A laser scanner looks out through a slot round the nose of a patrol robot's tower. Below the slot, four screws clamp the nose's thin sheet to a plastic liner inside. They need a cover outside that spreads their grip, takes the knocks and can be replaced.

Heights are from the tower's foot. The nose has a flat front, 74 wide, and two flat flanks that run back 128 while widening to 284. The front and its two corners lean back by 23.5° from upright, which leaves the flanks leaning by 15.4°. The slot is open from 121 to 145, and the scanner's beam passes at 133; nothing may stand in it. The screws are 2.9 tapping screws, 36 up, at 50 and 130 to each side of the middle, square to the flanks. The cover has to stay above 15, clear of the joint with the deck.

Rain, sun and passing hands; 40 a year.

Three flat faces at fixed angles suit folded sheet. One blank of 2 mm 5052 is laser-cut and bent twice, by about 48° at each corner of the front face, and lies on the nose from outside. The bend is less than the 50.6° seen from above, because the faces lean back.

Against the nose it reaches from 22 to 119, which is 2 below the slot's lower edge. The upper edge is square to the leaning sheet, so on the outside of the front face it stands 0.8 higher, at 119.8. Level with the slot's edge, it would stand 0.8 into the slot, which has to stay free. Lowered by only 1, it would clear the slot by 0.2, and the cover can shift by 0.25 on its screws. Lowered by 2, it clears the slot by 1.2 and the beam by 13.2.

Four 3.4 holes, two in each flank, are cut square to the sheet, so the screw heads sit flat. The front face needs none: the flanks hold it from both sides.

People can touch its edges, so they must not be sharp. At about 287 wide, and 306 from corner to opposite corner, it cannot turn over in the 300 mm tumbler. So the blank's cut edges are broken by 0.3 by machine before it is bent; the model leaves this undrawn. Then it is painted.

The model, in build123d:

```python
"""Lower slot cover."""

import math
from build123d import *

LEFT = 1
RIGHT = -1
SKIN = 2
CLEAR = {2.5: 2.9, 3: 3.4, 4: 4.5, 5: 5.5, 6: 6.6, 10: 11}
CREASE_Y = -298
TOWER_X = 142
NOSE_X = 37
NOSE_DEPTH = 128
RAKE = 23.5
SLOT_Z = (121, 145)
NOSE_SCREW_X, NOSE_SCREW_Z, SLOT_COVER_Z, SLOT_COVER_T = (50, 130), (36, 170), (22, 180), SKIN
Y = Vector(0, 1, 0)
CUT = Mode.SUBTRACT


def boss(d, start, end, spots=((0, 0),), plane=Plane.XY, mode=Mode.ADD):
    with BuildSketch(plane.offset(start)) as rounds:
        with Locations(*spots):
            Circle(d / 2)
    extrude(rounds.sketch, end - start, mode=mode)


def holes(d, start, end, spots=((0, 0),), plane=Plane.XY):
    boss(d, start, end, spots, plane, CUT)


def handed(corners, side):
    return [(side * x, *rest) for x, *rest in corners]


def both_sides(corners):
    return corners + handed(corners, RIGHT)[::-1]


def rims(corners):
    """Each edge of a flat panel: its start, direction and length, and the way from it into the panel."""
    points = [Vector(corner) for corner in corners]
    edges = list(zip(points, points[1:] + points[:1]))
    normal = sum((a.cross(b) for a, b in edges), Vector()).normalized()
    return [(a, (b - a).normalized(), (b - a).length, normal.cross(b - a).normalized()) for a, b in edges]


def meeting(panel, other):
    """The edge of a panel that another one meets: a plane with x along it and y into the panel, the edge's length,
    the stretch that they share, and the way into the other panel."""
    for start, along, length, into in rims(panel):
        for first, way, reach, onward in rims(other):
            if along.cross(way).length < 1e-6 and along.cross(first - start).length < 1e-4:
                low, high = sorted((first + way * s - start).dot(along) for s in (0, reach))
                if min(high, length) - max(low, 0) > 1:
                    return Plane(start, along, along.cross(into)), length, (max(low, 0), min(high, length)), onward
    return None


def strip(edge, low, high, depth):
    return Face(Wire.make_polygon([edge.from_local_coords(p) for p in ((low, -1), (high, -1), (high, depth), (low, depth))]))


def fold(t, inward, panels, welded_to=()):
    """Sheet of thickness t, which lies inward of the first panel. Each further panel is bent, at an inside radius
    of t, off the first earlier one that it meets. Other edges that meet are cut back to open corner seams."""
    faces = [Face(Wire.make_polygon(panel)) for panel in panels]
    normal = faces[0].normal_at()
    metal, bends = [normal * math.copysign(1, normal.dot(inward))], {}
    for child in range(1, len(panels)):
        parent = next(k for k in range(child) if meeting(panels[k], panels[child]))
        edge, _, _, onward = meeting(panels[parent], panels[child])
        turn = math.copysign(1, onward.dot(metal[parent]))
        metal.append((edge.y_dir - onward * edge.y_dir.dot(onward)).normalized() * turn)
        radius, angle = 2 * t if turn > 0 else -t, 180 - edge.y_dir.get_angle(onward)
        bends[parent, child] = radius, angle, abs(radius) * math.tan(math.radians(angle / 2))
    for k, panel in enumerate(panels):
        whole = faces[k]
        for j, other in enumerate([*panels, *(p for p in welded_to if p not in panels)]):
            if j == k or not (met := meeting(panel, other)):
                continue
            edge, length, (low, high), onward = met
            if bend := bends.get((min(j, k), max(j, k))):
                setback, relief = bend[2], max(t, 1.2 * bend[2])
                faces[k] -= strip(edge, low - relief, high + relief, setback)
                for end, way in ((low, -1), (high, 1)):
                    if whole.is_inside(edge.from_local_coords((end + way * (relief + 1), setback / 2))):
                        faces[k] -= strip(edge, end, end + way * relief, setback + t)
            elif onward.dot(metal[k]) > 0:
                setback = t / math.tan(math.radians(edge.y_dir.get_angle(onward) / 2)) + (0.2 if j < len(panels) else 0)
                faces[k] -= strip(edge, -t, length + t, setback)
    for face, way in zip(faces, metal):
        extrude(face, t, dir=way)
    for (parent, child), (radius, angle, setback) in bends.items():
        edge, _, _, onward = meeting(panels[parent], panels[child])
        spans = []
        for face, into in ((faces[parent], edge.y_dir), (faces[child], onward)):
            offsets = [Vector(v) - edge.origin for v in face.vertices()]
            spans.append([p.dot(edge.x_dir) for p in offsets if abs(p.dot(into) - setback) < 1e-4])
        a, b = (edge.from_local_coords((s, setback)) for s in (max(map(min, spans)), min(map(max, spans))))
        root = Face(Wire.make_polygon([a, b, b + metal[parent] * t, a + metal[parent] * t]))
        revolve(root, Axis(a + metal[parent] * radius, onward.cross(edge.y_dir)), angle)


def raked(x, y, z):
    """The point at height z on the raked line that stands on the deck at x, y."""
    return x, y + z * math.tan(math.radians(RAKE)), z


def nose_panels(tip_foot, side_foot, top):
    ridge = [raked(NOSE_X, NOSE_Y, z) for z in (tip_foot, top)]
    facet = ridge + [raked(TOWER_X, CREASE_Y, z) for z in (top, side_foot)]
    return [both_sides(ridge), facet, handed(facet, RIGHT)]


NOSE_Y = CREASE_Y - NOSE_DEPTH


def nose_screw_seats(z):
    """On both facets of the nose, with y up the rake."""
    up, seats = Vector(raked(0, 0, 1)), []
    for side in (LEFT, RIGHT):
        across = Vector(side * (TOWER_X - NOSE_X), NOSE_DEPTH, 0)
        out = side * across.cross(up)
        seats += [Plane(Vector(raked(side * NOSE_X, NOSE_Y, z)) + across * (x - NOSE_X) / (TOWER_X - NOSE_X), up.cross(out), out)
                  for x in NOSE_SCREW_X]
    return seats


low = SLOT_COVER_Z[0]
high = SLOT_Z[0] - 2  # the edge is square to the leaning sheet, and rises 0.8 towards the outside
screw_z = NOSE_SCREW_Z[0]

with BuildPart() as cover:
    fold(SLOT_COVER_T, -Y, nose_panels(low, low, high))
    for seat in nose_screw_seats(screw_z):
        holes(CLEAR[3], -1, SLOT_COVER_T + 1, plane=seat)

result = cover.part
```
